Each support leg of a welding table ends in a square steel tube, and a levelling foot has to screw into its lower end.

What the part meets:
- the tube: 50 mm outside, 42 mm bore with 4 mm corners, and a raised weld seam along the inside of one wall;
- the foot: an M16 stem, 100 long, on the tube's axis, adjusted by 20 mm each way and locked with a nut from below.

What it must do:
- carry 2.7 kN down, on uneven concrete;
- stay in the tube when the leg is lifted, foot and all;
- leave the tube's four outer faces flush, since they slide in a sleeve.

2,400 a year.

The stem wants a long thread, so the plug is 20 thick, 1.25 times the stem's diameter. It is laser-cut from S235 plate, drilled and tapped M16.

At 41 square it is 1 smaller than the bore. All of that play goes to the wall with the seam, and the plug lies against the opposite wall. This would put a central thread 0.5 off the tube's axis, so the hole is set 0.5 off the plug's own centre.

The plug goes 15 into the tube and stands 5 proud. The fillet weld then lies on the tube's end, in the corner against the plug, and nothing swells the sliding faces. The corners have the bore's radius of 4.

The model, in build123d:

```python
"""Leg plug."""

from build123d import *

M16 = 16
INNER_TUBE = 50
TUBE_RADIUS = 8
WALL = 4
LEG_PLUG_THICK = 20
WELD_PLAY = 1
tube = INNER_TUBE
thread = M16
thickness = LEG_PLUG_THICK

side = tube - 2 * WALL - WELD_PLAY
with BuildPart() as plug:
    with BuildSketch(), Locations((WELD_PLAY / 2, 0)):
        RectangleRounded(side, side, TUBE_RADIUS - WALL)
    extrude(amount=thickness)
    Hole(thread / 2)

result = plug.part
```
